- Removable floor of a balance's weighing chamber; it catches spills and is wiped with water or 70% ethanol.
- Datum: pan axis on the plastic deck; x right, y rearward.
- Chamber: front glass at y -75.9, sheet-metal rear wall at y 82, door glass at x ±93.3. Corner posts fill the front corners outside x ±87, back to y -67.
- A collar, 32.5 mm across at its root, rises from the deck round the axis.
- Three pegs, 4.1 mm at the root, stand on a 41.7 mm radius, one of them straight behind the axis. They also place a ring that lies on this part.
- An earthing leaf pushes up with about 0.3 N at x -65, y 57.
- It must lift out by hand, and keep liquid off the joint under the rear wall.
- 3,000 a year.

A floor that is wiped with ethanol and must also conduct to an earthing leaf cannot be painted, so it is bare 304 stainless, polished. Laser cutting and one bend make it without a tool.

The plate is 1 mm thick, 180 mm wide and 156.5 mm deep. At about 0.22 kg it weighs 2.2 N, so the 0.3 N leaf cannot lift it and no fastener is needed. It simply lies on the deck.

The holes are 33.5 mm round the collar and 4.8 mm round the pegs. The pegs place the plate, and the gaps let it come up freely by hand. Notches at the front corners pass the posts with 0.5 mm to spare.

The rear edge turns up to a height of 6 mm, just ahead of the wall, so a spill that runs back over the plate meets a step before it reaches the joint behind. The step cannot stop what seeps under the plate, through the gaps round collar and pegs or over the flat side edges: after a spill the plate must come out and the deck be wiped dry. Wiping comes too late for the joint, so as drawn that need is missed: the joint itself must be sealed, with a fillet of neutral-cure silicone along the foot of the wall, about 1 mm high so that it clears the plate's bend. The bend's inner radius is one thickness.

CAD program (OpenSCAD, mm):

```openscad
// Floor plate. It lies on the deck at z = 0; the pan's axis stands at x = 0, y = PAN_Y.

$fn = 96;
eps = 0.01;

SIDES = [-1, 1];
PAN_Y = 186;
DOOR_Y = 116;
POST_X = [87, 96.4];
FLOOR_W = 180;
FLOOR_Y = [111, 267.5];
FLOOR_T = 1;
FLOOR_LIP = 6;
COLLAR_D = 32;
RING_OPEN = 88;
PEG_D = 4;
RING_PEG_R = (RING_OPEN - PEG_D) / 2 - 0.3;
RING_PEGS = [for (a = [90, 210, 330]) [RING_PEG_R * cos(a), PAN_Y + RING_PEG_R * sin(a)]];
FLOOR_HOLES = [[[[0, PAN_Y]], COLLAR_D + 1.5], [RING_PEGS, PEG_D + 0.8]];

FLOOR_NOTCH = [POST_X[0] - 0.5, DOOR_Y + 3.5];


// Holes through a sheet of thickness t that lies on z = 0.
module holes(places, d, t) {
    for (p = places)
        translate([p[0], p[1], -eps])
            cylinder(d = d, h = t + 2 * eps);
}

function arc(c, r, a0, a1, n = $fn / 4) =
    [for (i = [0 : n]) let (a = a0 + (a1 - a0) * i / n) c + r * [cos(a), sin(a)]];

// The section of a sheet from y0 to y1, bent up at y1 to the height lip.
module bent(y0, y1, lip, t, inner_r) {
    c = [y1 - t - inner_r, t + inner_r];
    polygon(concat(
        [[y0, 0]],
        arc(c, inner_r + t, -90, 0),
        [[y1, lip], [y1 - t, lip]],
        arc(c, inner_r, 0, -90),
        [[y0, t]]
    ));
}

module floor_plate() {
    t = FLOOR_T;
    y0 = FLOOR_Y[0];
    y1 = FLOOR_Y[1];
    difference() {
        rotate([90, 0, 90])
            linear_extrude(FLOOR_W, center = true)
                bent(y0, y1, FLOOR_LIP, t, t);
        for (s = SIDES)
            translate([s * (FLOOR_NOTCH[0] + FLOOR_W) / 2, (y0 - eps + FLOOR_NOTCH[1]) / 2, t / 2])
                cube([FLOOR_W - FLOOR_NOTCH[0], FLOOR_NOTCH[1] - y0 + eps, t + 2 * eps], center = true);
        for (h = FLOOR_HOLES)
            holes(h[0], h[1], t);
    }
}

floor_plate();
```
